A servo arm has to move a gearbox's shift eye, and must be able to finish its swing while the eye is blocked. Design the link between them. Datum: the arm's channel floor on the servo's axis, z up, in mm.

- Arm: hub 5.2 across, up to z 3.35. A radial channel, 0.6 wide and 0.45 deep, runs out from about 4.4 to 9.3. A screw head clamps whatever lies in it, about 6.3 out.
- Eye: 0.8 hole parallel to the axis, in a lug from z 0.15 to 1.15, 11.7 from the axis. At mid-travel it stands 10° anticlockwise of the channel, seen from above.
- Motion: arm ±35° in use, ±45° at most; eye ±10°.
- Torque: about 14 N mm with the eye blocked at mid-travel and the arm at 35°. The worst jam is 55°.

Water and mud. We need 50,000 a year.

Fourteen newton millimetres at 35° is 0.4 N mm a degree. A coil of 0.55 mm wire, 6.2 mm in mean diameter with 590° of turns, gives about that, with the legs' own flex counted. At rest it sits round the hub with 0.2 mm to spare all round. When the arm swings the way that winds it tighter, it shrinks: about 0.08 mm is left at 35°, and in the worst jam, at 55°, it just meets the hub. So the hub can't be any thicker.

The worst jam winds it 55°, to 22 N mm: 32 × 22 / (π × 0.55³) = 1,350 MPa. That needs hard wire, and water needs stainless, so it is spring steel 301, coiled and bent in one pass and then stress relieved.

The short leg kinks by 45° to run radially, and lies in the channel under the screw head. It is 0.1 mm thicker than the channel is deep, so the head grips it.

The long leg ends in a Z-bend at 11.7 mm. Its 3.4 mm straight step passes the lug with height to spare. The bends' 1.1 mm radius still threads through a 0.8 mm hole in a lug this thin.

CAD program (OpenSCAD, mm):

```openscad
// Spring link, drawn the other way up from the brief: here z points down on the servo.
// The origin is on the servo's axis, level with the middle of the long leg's wire, 3.13 above the channel floor.

$fn = 96;

WIRE_D = 0.55;
COIL_R = 3.1;
COIL_PITCH = 1.8;
COIL_ANGLE = 590;
WIRE_BEND_R = 1.1;
Z_TIP = 2.4;
Z_STEP = 3.4;
LONG_LEG = 10.2;
SHORT_KINK = 45;
SHORT_LEG = 4.1;
HALF_KINK = WIRE_BEND_R * tan(SHORT_KINK / 2);
SHORT_RUN = COIL_R / tan(SHORT_KINK) - HALF_KINK;

steps = 30;
step = COIL_ANGLE / steps;

function unit(v) = v / norm(v);
function last(list) = list[len(list) - 1];
function polar(radius, degrees) = [radius * cos(degrees), radius * sin(degrees)];
function turn_z(v, degrees) = [
    v.x * cos(degrees) - v.y * sin(degrees),
    v.x * sin(degrees) + v.y * cos(degrees),
    v.z
];

// A station on the wire is [point, direction].
// The arc leaves one station along its direction and ends at a point; its first station is left out.
function arc(from, to) =
    let (
        at = from[0],
        way = from[1],
        chord = to - at,
        side = unit(chord - (chord * way) * way),
        half = atan2(chord * side, chord * way),
        r = norm(chord) / (2 * sin(half)),
        n = ceil(2 * half * $fn / 360)
    )
    [for (i = [1 : n])
        let (a = 2 * half * i / n)
        [at + r * (sin(a) * way + (1 - cos(a)) * side), cos(a) * way + sin(a) * side]];

// A rounded corner between two straight runs
function bend(corner, way_in, way_out) =
    let (
        reach = WIRE_BEND_R * tan(acos(way_in * way_out) / 2),
        from = [corner - reach * way_in, way_in]
    )
    concat([from], arc(from, corner + reach * way_out));

// The pitch sets in over the first arc and runs out over the last
function coil_point(k) =
    let (
        p = polar(COIL_R, 90 - k * step),
        rise = COIL_PITCH * min(k - 0.5, steps - 1) * step / 360
    )
    [p.x, p.y, rise];

function coil(from, k = 1) =
    k > steps ? [] :
    let (part = arc(from, coil_point(k)))
    concat(part, coil(last(part), k + 1));

// The wire's centre line, from the tip of the Z-bend. The coil stands on z, and both legs leave it square to that axis.
function spring_path() =
    let (
        start = [0, COIL_R, 0],
        elbow = start - [LONG_LEG + WIRE_BEND_R, 0, 0],
        knee = elbow + [0, 0, Z_STEP + 2 * WIRE_BEND_R],
        tip = knee - [Z_TIP + WIRE_BEND_R, 0, 0],
        turns = coil([start, [1, 0, 0]]),
        at = last(turns)[0],
        way = last(turns)[1],
        kink = at + way * (SHORT_RUN + HALF_KINK),
        leg_way = turn_z(way, SHORT_KINK)
    )
    concat(
        [[tip, [1, 0, 0]]],
        bend(knee, [1, 0, 0], [0, 0, -1]),
        bend(elbow, [0, 0, -1], [1, 0, 0]),
        [[start, [1, 0, 0]]],
        turns,
        bend(kink, way, leg_way),
        [[kink + leg_way * (SHORT_LEG + HALF_KINK), leg_way]]
    );

// One direction square to the wire at each station, carried along without twist
function normals(path, u, k = 0) =
    k == len(path) ? [] :
    let (
        way = path[k][1],
        v = unit(u - (u * way) * way)
    )
    concat([v], normals(path, v, k + 1));

module wire(path, d) {
    n = $fn;
    us = normals(path, [0, 1, 0]);
    points = [
        for (i = [0 : len(path) - 1])
            let (u = us[i], v = cross(path[i][1], u))
            for (j = [0 : n - 1])
                path[i][0] + d / 2 * (cos(360 * j / n) * u + sin(360 * j / n) * v)
    ];
    sides = [
        for (i = [0 : len(path) - 2], j = [0 : n - 1])
            let (a = i * n + j, b = i * n + (j + 1) % n)
            for (face = [[a, a + n, b + n], [a, b + n, b]])
                face
    ];
    start_cap = [for (j = [0 : n - 1]) j];
    end_cap = [for (j = [1 : n]) len(path) * n - j];
    polyhedron(points, concat([start_cap], sides, [end_cap]), convexity = 10);
}

module spring_link() {
    wire(spring_path(), WIRE_D);
}

spring_link();
```
